- Closes the cable window in a robot's iron base and carries its sockets.
- Datum: window centre, x across, y up.
- Base: window 216 × 110 in a flat face 260 wide; M6 threads at x = −116, 0 and 116, y = ±65. A 2 mm rubber gasket lies between.
- Two sockets centred at (−51, ±26). Each needs an opening of 112 × 35 and M4 screws at ±65, ±16 from its centre.
- A battery unit at (65, 0) goes in through 68 × 82. Its 84 × 108 lid takes M4 screws at ±34, ±47.5.
- Behind, a steel bracket 100 wide, between y = −52 and −46, passes the harness's pull into this part.
- Splashing coolant, IP54.
- 60 a year.

Everything here lies in one plane, so the part is a flat plate. At 60 a year a laser cuts the outline and all openings from S235 sheet with no tooling. Mild steel also lets the bracket be welded on behind.

The thickness is 6 mm. An M4 thread then has more than eight turns in the plate itself, so the sockets and the lid need no nuts behind, where no hand reaches once the plate is on. It also keeps the plate stiff between M6 screws up to 130 mm apart, so that the gasket stays pressed.

The outline is 250 × 150 mm, which covers the window by 17 mm at the sides and 20 mm above and below. The six M6 holes are Ø6.6.

Between the two socket openings 17 mm of steel remains, and 26 mm between them and the battery opening. The twelve M4 holes are tapped in a jig, and the edges are tumbled before painting. Both are done before the bracket is welded on, because the lid's thread at (31, −47.5) comes out against the bracket's end. The weld is left out from x = 5 to 40, to keep it off this thread and the socket's at (14, −42), whose edge is 2 mm from the bracket. Elsewhere a fillet has no room: the lower socket's opening begins 2.5 mm above the bracket, and the base's window ends 3 mm below it. There the bracket's end is bevelled 3 mm from both sides, and the weld is laid in the bevels, flush with the bracket's faces. The lid's screw at (31, −47.5) must end within the plate's 6 mm.

The model, in build123d:

```python
"""Connector plate."""

from dataclasses import dataclass
from build123d import *

HERE = Location()
PITCH = {3: 0.5, 4: 0.7, 5: 0.8, 6: 1, 8: 1.25, 10: 1.5, 12: 1.75, 16: 2, 20: 2.5}
CLEAR = {3: 3.4, 4: 4.5, 5: 5.5, 6: 6.6, 8: 9, 10: 11, 12: 13.5, 16: 17.5, 20: 22}


@dataclass
class Holes:
    """Like holes in one face, whose z points out of the metal. A tapped hole is drawn at its major diameter."""
    what: str
    face: Location
    spots: list
    d: float
    depth: float
    kind: str = "drill"  # drill, ream or tap
    through: bool = False
    seat: tuple = ()  # counterbore: diameter, depth
    fine: float = 0  # pitch of a fine thread
    mouth: float = 0  # depth of its countersink

    @property
    def pitch(self):
        return self.fine or PITCH[self.d]

    @property
    def sunk(self):
        return self.seat[1] if self.seat else 0

    @property
    def drill(self):
        return round(self.d - self.pitch + 0.01, 1) if self.kind == "tap" else self.d

    @property
    def drilled(self):
        return self.depth + (3 * self.pitch if self.kind == "tap" and not self.through else 0)


def tapped(what, face, spots, size, depth, through=False, fine=0):
    return Holes(what, face, spots, size, depth, "tap", through, fine=fine)


PANEL_SIZE = (250, 150)
PANEL_T = 6
PANEL_SPOTS = [(x, y) for x in (-116, 0, 116) for y in (-65, 65)]
HOOD_SPOTS = [(-51, 26), (-51, -26)]
HOOD_CUT = (112, 35)
HOOD_SCREW_SPOTS = [(x, y) for x in (-65, 65) for y in (-16, 16)]
BOARD_AT = (65, 0)
LID_HATCH = (68, 82)
LID_SPOTS = [(x, y) for x in (-34, 34) for y in (-47.5, 47.5)]
PANEL_HOLES = [tapped("sockets", Pos(0, 0, PANEL_T), [(x + u, y + v) for x, y in HOOD_SPOTS for u, v in HOOD_SCREW_SPOTS], 4, PANEL_T, True),
               tapped("battery lid", Pos(*BOARD_AT, PANEL_T), LID_SPOTS, 4, PANEL_T, True)]


def outline(points):
    """A sketch through corners (x, y) or (x, y, radius)."""
    with BuildSketch() as sketch:
        Polygon(*[p[:2] for p in points], align=None)
        for x, y, *radius in points:
            if any(radius):
                fillet(sketch.vertices().sort_by_distance((x, y, 0))[0], radius[0])
    return sketch.sketch


def spun(points, at=HERE):
    """A section (radius, z, corner radius) revolved about the z of at."""
    with BuildPart() as part:
        with BuildSketch(Plane.XZ):
            add(outline(points))
        revolve(axis=Axis.Z)
    return at * part.part


def drilled(groups):
    """The rooms of groups of holes."""
    rooms = []
    for h in groups:
        steps = [h.seat] * bool(h.seat) + [(h.d, h.depth)] + [(h.drill, h.drilled)] * (h.drilled > h.depth)
        points = [(0, 0)]
        for d, depth in steps:
            points += [(d / 2, points[-1][1]), (d / 2, -depth)]
        if h.mouth:
            points[1:2] = [(h.d / 2 + h.mouth, 0), (h.d / 2, -h.mouth)]
        room = spun([*points, (0, points[-1][1])])
        rooms += [h.face * Pos(*spot) * room for spot in h.spots]
    return rooms


def connector_plate_flat():
    with BuildSketch() as flat:
        RectangleRounded(*PANEL_SIZE, 6)
        with Locations(PANEL_SPOTS):
            Circle(CLEAR[6] / 2, mode=Mode.SUBTRACT)
        with Locations(HOOD_SPOTS):
            RectangleRounded(*HOOD_CUT, 3, mode=Mode.SUBTRACT)
        with Locations(BOARD_AT):
            RectangleRounded(*LID_HATCH, 3, mode=Mode.SUBTRACT)
    return flat.sketch


with BuildPart() as part:
    extrude(connector_plate_flat(), PANEL_T)
    add(drilled(PANEL_HOLES), mode=Mode.SUBTRACT)

result = part.part
```
